- Removable wall between a petrol tank bay and a cargo bay with electrical gear. Vapour and spilt petrol must stay behind it.
- Datum: the middle of the opening's lower edge, in an upright plywood bulkhead 5 mm thick.
- The opening is 306 wide and 199.5 high. Above that, a neck 84 wide reaches up to 264.5, so that the tank's filler neck can pass.
- On the cargo side, two tubes of 16 mm run through the bulkhead, 68 to each side of the middle and 226.5 up. Two upright plates, 4 mm thick, meet it 150 to each side, from 216.5 up.
- A foam gasket, 3 mm thick and 2.1 when squeezed, goes between.
- It is fixed with 3.5 mm tapping screws into the bulkhead. You choose their places.
- Taken off only to remove the tank.
- 12 a year; every gram counts.

The wall has to resist petrol and not feed a fire, so I rule out plastic sheet and cut it from 6061. It carries no load but the gasket's push, and 0.8 mm keeps it under 200 g.

The outline follows the opening, neck included, 16.5 mm larger all round: 339 mm wide and 297.5 high. A plain rectangle would be simpler but heavier, and would hit the tubes and the upright plates. This outline clears the tubes by 1.5 mm and the plates by 0.5 mm, so it can't grow there.

The danger with thin sheet is bowing between screws, which opens the gasket. So 24 screws follow the edge, nowhere more than 58 mm apart, with one near each corner and shoulder. They sit 6 mm from the rim, so an unbroken band of 8.5 mm is left for the gasket between the holes and the opening. The holes are 4 mm, a loose fit for the screws.

Twelve screws, up to 112 mm apart, would be too few. A foam that is tight to vapour pushes back with some 20 kPa, or 0.31 N on each millimetre of a gasket 15.5 mm wide. Over 112 mm that would bow the sheet's edge, taken as a strip 22 mm wide and held at both ends, by about 2 mm, and the gasket is squeezed by only 0.9 mm. With 24 the bow stays within 0.3 mm. I ask the designers of the gasket and the bulkhead for holes at the same 24 places: clearance holes in the gasket, pilot holes in the bulkhead.

The part in build123d (millimetres):

```python
"""Tank hatch."""

import math
from functools import cache
from build123d import *

FRAME_T = 5
SHELF = (300, 533, 80)
TANK_OPENING = (153, 735, 42, 800)
HATCH_LAP = 16.5
HATCH_T = 0.8
CUT = Mode.SUBTRACT
SIDES = (1, -1)


def sin(a):
    return math.sin(math.radians(a))


def tan(a):
    return math.tan(math.radians(a))


def rounded(corners):
    """A closed wire through (point, radius) corners."""
    ends = []
    for k, (p, r) in enumerate(corners):
        p = Vector(p)
        a, b = ((Vector(corners[(k + i) % len(corners)][0]) - p).normalized() for i in (-1, 1))
        half = a.get_angle(b) / 2
        ends.append((p + a * (r / tan(half)), p + (a + b).normalized() * (r / sin(half) - r), p + b * (r / tan(half)), r))
    edges = []
    for (start, middle, end, r), after in zip(ends, ends[1:] + ends[:1]):
        edges += [Edge.make_three_point_arc(start, middle, end)] if r else []
        edges.append(Edge.make_line(end, after[0]))
    return Wire(edges)


def outline(corners):
    """A flat face through (x, y) or (x, y, radius) corners, facing up."""
    face = Face(rounded([(c[:2], c[2] if len(c) > 2 else 0) for c in corners]))
    return face if face.normal_at().Z > 0 else -face


def inset_corners(corners, by, tighter):
    """The corners of an anticlockwise outline, moved in, with tighter radii."""
    moved = []
    for k, (x, y, r) in enumerate(corners):
        a, b = ((Vector(q[:2]) - Vector(p[:2])).normalized() for p, q in ((corners[k - 1], corners[k]), (corners[k], corners[(k + 1) % len(corners)])))
        shift = Vector(-a.Y - b.Y, a.X + b.X) * (by / (1 + a.dot(b)))
        moved.append((x + shift.X, y + shift.Y, r - tighter * math.copysign(1, a.cross(b).Z)))
    return moved


def tank_opening(lap=0.0):
    """The way out for the tank, through the bulkhead."""
    half, top, neck, neck_top = TANK_OPENING
    corners = [(half, SHELF[1] + FRAME_T / 2, 6), (half, top, 6), (neck, top, HATCH_LAP + 4), (neck, neck_top, 6)]
    return outline(inset_corners(corners + [(-x, z, r) for x, z, r in corners[::-1]], -lap, -lap))


def hatch_screws():
    """At most 58 apart, so that the gasket's push can't bow the sheet off it."""
    (half, top, neck, neck_top), edge = TANK_OPENING, HATCH_LAP - 6
    bottom = SHELF[1] + FRAME_T / 2
    places = [(neck, bottom - edge), (neck + 50, bottom - edge), (half - 10, bottom - edge), *((half + edge, (bottom + top) / 2 + k * 58) for k in (-1, 0, 1)),
              (half - 10, top + edge), (neck + 64, top + edge), (neck + 26, top + edge), (neck + edge, neck_top - 22), (neck - 10, neck_top + edge)]
    return [(0, bottom - edge), (0, neck_top + edge), *((i * x, z) for i in SIDES for x, z in places)]


def hatch(thickness, opening):
    with BuildPart() as part:
        with BuildSketch():
            add(tank_opening(HATCH_LAP))
            if opening:
                add(tank_opening(1), mode=CUT)
            with Locations(*hatch_screws()):
                Circle(2, mode=CUT)
        extrude(amount=thickness)
    return part.part


@cache
def make_tank_hatch():
    """Walls the petrol off from the cargo and the batteries. Behind it the tank is unstrapped, and slides out to the cargo door.

    y points up, and the middle of the opening's lower edge lies at y = 535.5. z points into the cargo bay, and z = 0 lies on the gasket."""
    return hatch(HATCH_T, False)


result = make_tank_hatch()
```
